A furnace's switches and controller sit in a recess behind a window in the cabinet's front wall. Design the recess. Datum is the window's middle, x to the right and y up, in mm.

- The window is 201 × 71, in a wall 1.5 thick.
- Three switches with 16 mm barrels go at x = -71, -37.5 and -4, y = -20.5, and a lamp with the same barrel at x = -37.5, y = 11.5.
- A controller with the standard 45 × 45 cut-out is centred on x = 59, y = -2.
- A painted front plate, 1 thick, lies on the recess's floor under all of these.
- The push buttons stand 10 in front of that plate. A flat object against the cabinet mustn't press them.
- Behind the wall there is room for 39 above the datum and 45 below it.
- Only fingers load it. Mains wiring lies behind.
- The yearly number is 300.

The buttons set the depth. They stand 10 mm high, so I put the front plate 13 mm behind the cabinet's face, and a flat object stops 3 mm short of them.

The recess is a box folded from 1.5 mm DC01, with flanges of 14 mm on all four sides. Their edges butt against the back of the front wall and are welded there. Inside, the box measures 201 × 71 mm, the same as the window, so the sides run on from the window's edge without a step.

The long flanges run over the ends of the short ones. That narrows the open corners to slits of 1.5 mm, with a 3 mm relief at the bends, which folding needs.

Holes of 16.3 mm give the barrels 0.3 mm of play, and the controller has its standard square. Laser cutting makes them all in the flat sheet. With 300 a year, a drawn recess would need a tool that never pays for itself.

CAD program (build123d, mm):

```python
"""Panel well. x is to the right, y up and z towards the user; z = 0 is the back of its floor, 15.5 behind the cabinet's face.
WINDOW_Z, BUTTON_Z and LAMP_Z are heights above the table."""

from build123d import *

SIDES = (-1, 1)
FRONT = (0, -1, 0)
SHEET, THIN = 1.5, 1
WINDOW_W, WINDOW_H, WINDOW_Z, WINDOW_DEEP = 201, 71, 72.5, 13
PANEL_T = SHEET + THIN
CONTROLLER_CUT = 45
BARREL_D = 16
BUTTON_X, BUTTON_PITCH, BUTTON_Z, LAMP_Z = -37.5, 33.5, 52, 84
SELECTOR, STOP_BUTTON, START_BUTTON = [Pos(BUTTON_X + k * BUTTON_PITCH, BUTTON_Z - WINDOW_Z) for k in (-1, 0, 1)]
LAMP, INSTRUMENT = Pos(BUTTON_X, LAMP_Z - WINDOW_Z), Pos(59, -2)
BARRELS = [SELECTOR, STOP_BUTTON, START_BUTTON, LAMP]


def folded(plane, t, *points):
    """The section of a sheet that is folded one way, from the corners of its outside."""
    outer = [Vector(p) for p in points]
    runs = [(b - a).normalized() for a, b in zip(outer, outer[1:])]
    inward = [runs[0].cross(runs[1]).normalized().cross(run) for run in (runs[0], *runs, runs[-1])]
    inner = [p + (a + b) * (t / (1 + a.dot(b))) for p, a, b in zip(outer, inward, inward[1:])]
    with BuildSketch(plane) as sketch:
        with BuildLine():
            FilletPolyline(*outer, radius=2 * t)
            FilletPolyline(*inner, radius=t)
            Line(outer[0], inner[0])
            Line(outer[-1], inner[-1])
        make_face()
    return sketch.sketch


def block(xs, ys, zs, mode=Mode.ADD):
    with Locations([tuple(sum(span) / 2 for span in (xs, ys, zs))]):
        Box(*(abs(b - a) for a, b in (xs, ys, zs)), mode=mode)


def about(size):
    return -size / 2, size / 2


def holes(places, d, reach=2 * SHEET):
    """Holes along each place's z, as far as reach to both sides."""
    with Locations(*places):
        Cylinder(d / 2, 2 * reach, mode=Mode.SUBTRACT)


def pan(w, d, t, left, right, front, rear, shut=False):
    """A tray on z = 0 with flanges of these heights; the rear one may be 0. shut: front and rear flanges run on over the corners."""
    far = d / 2 - (2 * t if rear else 0)
    with BuildPart() as part:
        extrude(folded(Plane.XZ.offset(-far), t, (-w / 2, left), (-w / 2, 0), (w / 2, 0), (w / 2, right)), far + d / 2 - 2 * t, dir=FRONT)
        extrude(folded(Plane.YZ, t, (-d / 2, front), (-d / 2, 0), (d / 2, 0), *[(d / 2, rear)] * bool(rear)), w / 2 - 2 * t, both=True)
        for s, h in zip(SIDES, (front, rear)):
            if shut and h:
                block(about(w), (s * d / 2, s * (d / 2 - t)), (2 * t, h))
    return part.part


def panel_holes():
    holes(BARRELS, BARREL_D + 0.3)
    with Locations(INSTRUMENT):  # DIN 43700 cut-out
        Box(CONTROLLER_CUT, CONTROLLER_CUT, 2 * PANEL_T, mode=Mode.SUBTRACT)


deep = WINDOW_DEEP + THIN
with BuildPart() as part:
    add(pan(WINDOW_W + 2 * SHEET, WINDOW_H + 2 * SHEET, SHEET, deep, deep, deep, deep, shut=True))
    panel_holes()

result = part.part
```
